A prosthetic finger's middle joint turns through 90° on a hardened 2.5 mm pin, carried by two sintered nylon lugs that are 2.3 mm thick, rounded to 5.8 mm radius and centred 4.15 mm either side of the finger's middle. The lugs need a bearing that won't wear oval, and their holes can be reamed to suit it; moving parts pass as near as 0.1 mm inside the lugs and 0.3 mm outside. The lug further from the cord also has a 1 mm hole for the return spring's post, 4.47 mm from the pin's axis. A cord pulls on the pin with up to 150 N, 1.1 mm off the middle, and with two bearings in each of four fingers, 2,400 are needed a year.

The nearer lug takes 150 × (4.15 + 1.1)/8.3 = 95 N. On the bare 2.5 mm pin that would press on the nylon with 16.5 MPa while it turns, so a bronze sleeve takes the sliding and spreads the load.

With a 5 mm seat, the still contact on the nylon falls to about 10 MPa, and up to 3.3 mm of lug remains round it. The least is 4.47 − 0.5 − 2.5 = 1.5 mm, between the seat and the spring post's hole in the less loaded lug. Phosphor bronze carries the 16.5 MPa easily at this slow swing.

The outside is 5.08 mm. Nylon yields more than metal, so the press fit needs this much interference to stay tight. The bore is reamed to 2.53 mm for a running fit. At 2.3 mm long the sleeve ends flush with both faces of its lug and touches nothing that moves. Outer edges have 0.2 mm chamfers, so that it starts straight in the seat. It is turned, reamed and parted from rod.

The model, in OpenSCAD:

```openscad
// Joint bush.

$fn = 96;

SPINDLE_PLAY = 0.03;
ROLLER_EDGE = 0.2;
JOINT_GAP = [-3, 3];
LUG_OUT = 5.3;
PIVOT_D = 2.5;
JOINT_BUSH_D = 5;
JOINT_BUSH_TIGHT = 0.08;
d = JOINT_BUSH_D + JOINT_BUSH_TIGHT;
bore = PIVOT_D + SPINDLE_PLAY;
length = LUG_OUT - JOINT_GAP[1];
edge = ROLLER_EDGE;

rotate_extrude()
    polygon([
        [bore / 2, -length / 2],
        [d / 2 - edge, -length / 2],
        [d / 2, -length / 2 + edge],
        [d / 2, length / 2 - edge],
        [d / 2 - edge, length / 2],
        [bore / 2, length / 2]
    ]);
```
